We need a piece that lines up a small brushless motor with the bearing of the weapon drum it drives, inside a plastic arm. Distances run from the motor's mounting face toward the drum.

- Motor: Ø28 base, four M3 threads in a cross, 16 and 19 mm apart. It gets warm.
- On its shaft, a coupling 8.1 mm over corners turns; its set screw reaches a radius of 4.3.
- Bearing: 15 × 28 × 7 mm, from 7.6 to 14.6; its outer ring must be free to slide 0.6 toward the motor. Load 2,330 N across the axis.
- Axle: Ø15, ends at 7.6.
- Arm: a Ø32 bore from −2 to 11.5. One M3 screw comes through it square to the axis at 2.3, midway between two motor holes, and reaches 4.6 inside the bore.
- Drum: a turning recess Ø37.5, its floor at 16.

Ten a year, indoors.

Motor and bearing must share one centre, and plastic would creep under a warm motor. One turned piece of 6061-T6 does both jobs and carries the heat into a larger surface.

The outside is 31.97 mm, a push fit in the arm. The bearing sits near the end of that bore, so the pressure on the plastic is uneven: it peaks at about 21 MPa, which is bearable. A 35 mm flange stops against the arm and leaves 1.25 mm to the drum's recess.

The bearing's seat is 28.01 mm and 7.6 deep, which gives the 0.6 mm of slide. Beyond it a 25.4 mm bore leaves room for the motor's screw heads. A 4.6 mm floor carries the motor, takes the side screw's thread and has a 10 mm hole for the coupling. The motor's base drops into a pilot of 28.05 mm, 2 deep.

Outside and pilot are cut together on the bar; the bearing's seat is then bored with that outside in a collet.

The model, in build123d:

```python
"""Motor housing. z = 0 is the motor's seat and z points toward the motor, so the brief's distances run along -z; the other end takes a 6902 bearing."""

from math import cos, radians, sin, tan
from build123d import *

UP = (Align.CENTER, Align.CENTER, Align.MIN)
DOWN = (Align.CENTER, Align.CENTER, Align.MAX)
M3 = 3
M3_CLEAR = 3.4
M3_CORE = 2.5
EDGE = 0.4  # broken edges and lead-ins
BODY_W = 180
ARM_W = 43.5
ARM_X = BODY_W / 2 - ARM_W
BOSS_T = 5
OUTRUNNER_D = 28
OUTRUNNER_X = 53
OUTRUNNER_HOLES = [(r * cos(radians(a)), r * sin(radians(a))) for r, a in ((8, 45), (9.5, 135), (8, 225), (9.5, 315))]
BEARING_D = 28
BEARING_W = 7
HOUSING_D, HOUSING_FLANGE_D, HOUSING_FLOOR, HOUSING_HOLE, HOUSING_SEAT = 32, 35, 4.6, 10, BEARING_D + 0.01
PILOT_D, PILOT_L, HEAD_ROOM, SHOULDER_D = OUTRUNNER_D + 0.05, 2, 2.4, 25.4
HOUSING_TAP_L = 5.2
HOUSING_CORE_L = 6.5
FLOAT, PUSH_FIT = 0.6, 0.03  # the bearing at the drum's other end locates the drum, this one is free to slide
HOUSING_DEPTH = HOUSING_FLOOR + HEAD_ROOM + FLOAT + BEARING_W
BOSS_X = ARM_X - BOSS_T
HOUSING_FLANGE_Z = BOSS_X - OUTRUNNER_X


def bore(d, depth):
    """A flat-bottomed hole down from the current locations."""
    Cylinder(d / 2, depth, align=DOWN, mode=Mode.SUBTRACT)


def point_length(d):
    """How far the tip of a 118 degree drill runs ahead of its full diameter."""
    return d / 2 / tan(radians(59))


def drilled(d, depth):
    """A hole that ends in the drill's point, down from the current locations."""
    bore(d, depth)
    with Locations((0, 0, -depth)):
        Cone(0, d / 2, point_length(d), align=DOWN, mode=Mode.SUBTRACT)


def ends(part, *which):
    """The outer edges of a part's bottom (0) and top (-1) faces."""
    return [e for k in which for e in part.faces().sort_by(Axis.Z)[k].outer_wire().edges()]


def rim(part, d, z):
    """The round edge of diameter d at height z."""
    return [e for e in part.edges().filter_by(GeomType.CIRCLE).filter_by_position(Axis.Z, z - 0.01, z + 0.01) if abs(e.radius - d / 2) < 0.01]


FLIP = Rot(180, 0, 0)
HOUSING_TAP = Location((0, -(HOUSING_D - PUSH_FIT) / 2, -HOUSING_FLOOR / 2), (90, 0, 0))

with BuildPart() as housing:
    with Locations((0, 0, -HOUSING_DEPTH)):
        Cylinder(HOUSING_FLANGE_D / 2, HOUSING_DEPTH + HOUSING_FLANGE_Z, align=UP)
        Cylinder((HOUSING_D - PUSH_FIT) / 2, HOUSING_DEPTH + PILOT_L, align=UP)
    chamfer(ends(housing, 0, -1), EDGE)
    Hole(HOUSING_HOLE / 2)
    with Locations((0, 0, PILOT_L)):
        bore(PILOT_D, PILOT_L)
    with Locations(Pos(0, 0, -HOUSING_DEPTH) * FLIP):
        bore(HOUSING_SEAT, BEARING_W + FLOAT)
        bore(SHOULDER_D, HOUSING_DEPTH - HOUSING_FLOOR)
    chamfer(rim(housing, HOUSING_SEAT, -HOUSING_DEPTH) + rim(housing, PILOT_D, PILOT_L), EDGE)
    with Locations(*OUTRUNNER_HOLES):
        bore(M3_CLEAR, HOUSING_FLOOR)
    with Locations(HOUSING_TAP):
        bore(M3, HOUSING_TAP_L)
        drilled(M3_CORE, HOUSING_CORE_L)

result = housing.part
```
